- Job: holds the rear pivot of an air cylinder that swings a vacuum door, and backs up the door's open stop.
- Datum: x from the joint face, y from the back plate's outer face, z from the back plate's lower end.
- Joint to the frame: M5 at y = 6.35, z = 16, 28, 41 and 52; 4 mm dowels at z = 7 and 61. A side plate 6.35 thick lies between the joint face and the back plate's end.
- Two pivot brackets hang from a face at z = 77.65, on M5 screws at x = 18.3 and 50.3, y = -188.5 and -169.5.
- The cylinder, 28.4 in diameter, lies along y at x = 34.3, z = 55, and rocks 3 degrees downwards.
- A stop block fits into a square inside corner under that same face, from y = -7 to 13.
- A bearing housing begins at y = 27.5; the chamber wall is at z = 101.6.
- The rod loads the pivot with up to 400 N along y, either way. 120 a year.

The load runs parallel to the leg but about 30 mm to one side, so it bends the leg sideways all along its length. A flat 6.35 bar would bow about 1.7 mm under 400 N. An angle with a 20 mm flange holds that to about 0.3 mm, and the flange also gives the brackets their seat.

I saw it from 6061-T6 angle, 6.35 thick, and mill the rest. The stock's root fillet is milled out square, because the stop block seats in that corner. The web is 84 high at the frame, where it takes four screws and two dowels, and tapers to 45 at the tip. The flange widens to a foot 61.5 x 41.5, which leaves about 6 mm of metal or more round the bracket screws. The cylinder's body stays about 8 mm under it. The leg ends at y = 24, 3.5 mm short of the bearing housing. Nickel plating finishes it.

CAD program (FreeCAD, mm):

```python
"""Leg."""

import math

import FreeCAD as App
import Part
from FreeCAD import Vector

CLEAR = {3: 3.4, 4: 4.5, 5: 5.5}
DOWEL_SLIP = 4.02
EDGE = 0.8                          # chamfer on the edges that a hand meets
PLATE_T = 12.7
LEG_SCREW_ZS, STOP_SCREW_ZS, LEG_DOWEL_ZS = (16, 28), (41, 52), (7, 61)     # in the plate's end
LEG_T = 6.35                        # wall of the angle
LEG_TOP, LEG_TIP_Z = 84, 39
LEG_END, WEB_BACK, FLANGE_BACK = -197, 24, 21
FLANGE_W, FOOT_W, FOOT_L, FOOT_CHAMFER, FOOT_R = 20, 61.5, 41.5, 3, 8.5
FLANGE_UNDER = LEG_TOP - LEG_T
WEB_OUTLINE = [(LEG_END, LEG_TIP_Z), (0, 0), (WEB_BACK, 0), (WEB_BACK, LEG_TOP), (LEG_END, LEG_TOP)]
FLANGE_OUTLINE = [(0, LEG_END), (FOOT_W - FOOT_CHAMFER, LEG_END), (FOOT_W, LEG_END + FOOT_CHAMFER), (FOOT_W, LEG_END + FOOT_L - FOOT_CHAMFER),
                  (FOOT_W - FOOT_CHAMFER, LEG_END + FOOT_L), (FLANGE_W, LEG_END + FOOT_L, FOOT_R), (FLANGE_W, FLANGE_BACK),
                  (LEG_T + 3, FLANGE_BACK, 8.5), (LEG_T, WEB_BACK), (0, WEB_BACK)]
CYL_OUT = 34.3                      # from the leg's outer face to the cylinder's axis
FOOT_MID_Y, HOLES_ACROSS, HOLES_ALONG = -179, 32, 19
FOOT_HOLES = [(CYL_OUT + i * HOLES_ACROSS / 2, FOOT_MID_Y + k * HOLES_ALONG / 2) for i in (-1, 1) for k in (-1, 1)]


def outline(corners, to_3d):
    """A closed outline through corners (u, v), or (u, v, radius) where one is rounded."""
    points = [to_3d(c[0], c[1]) for c in corners]
    turns = []                      # each corner's point, or its arc's start, middle and end
    for i, (corner, point) in enumerate(zip(corners, points)):
        if len(corner) == 2:
            turns.append([point])
            continue
        radius = corner[2]
        back = (points[i - 1] - point).normalize()
        ahead = (points[(i + 1) % len(points)] - point).normalize()
        half = back.getAngle(ahead) / 2
        turns.append([point + back * (radius / math.tan(half)),
                      point + (back + ahead).normalize() * (radius / math.sin(half) - radius),
                      point + ahead * (radius / math.tan(half))])
    edges = []
    for i, turn in enumerate(turns):
        edges.append(Part.LineSegment(turns[i - 1][-1], turn[0]).toShape())
        if len(turn) == 3:
            edges.append(Part.Arc(*turn).toShape())
    return Part.Face(Part.Wire(edges))


def edge_at(shape, point):
    """The edge whose middle is nearest to point."""
    return min(shape.Edges, key=lambda edge: (edge.CenterOfMass - point).Length)


def leg_joint_holes(thickness):
    """The screws and dowels that pass through side plate and leg into the back plate's end."""
    screws = [Part.makeCylinder(CLEAR[5] / 2, thickness, Vector(0, PLATE_T / 2, z), Vector(1, 0, 0))
              for z in LEG_SCREW_ZS + STOP_SCREW_ZS]
    dowels = [Part.makeCylinder(DOWEL_SLIP / 2, thickness, Vector(0, PLATE_T / 2, z), Vector(1, 0, 0))
              for z in LEG_DOWEL_ZS]
    return screws + dowels


web = outline(WEB_OUTLINE, lambda y, z: Vector(0, y, z)).extrude(Vector(LEG_T, 0, 0))
flange = outline(FLANGE_OUTLINE, lambda x, y: Vector(x, y, FLANGE_UNDER)).extrude(Vector(0, 0, LEG_T))
leg = web.fuse(flange).removeSplitter()
leg = leg.makeChamfer(EDGE, [edge_at(leg, Vector(FOOT_W / 2, LEG_END, LEG_TOP))])
foot_holes = [Part.makeCylinder(5 / 2, LEG_T, Vector(x, y, FLANGE_UNDER)) for x, y in FOOT_HOLES]
leg = leg.cut(leg_joint_holes(LEG_T) + foot_holes)

result = leg
Part.show(result)
```
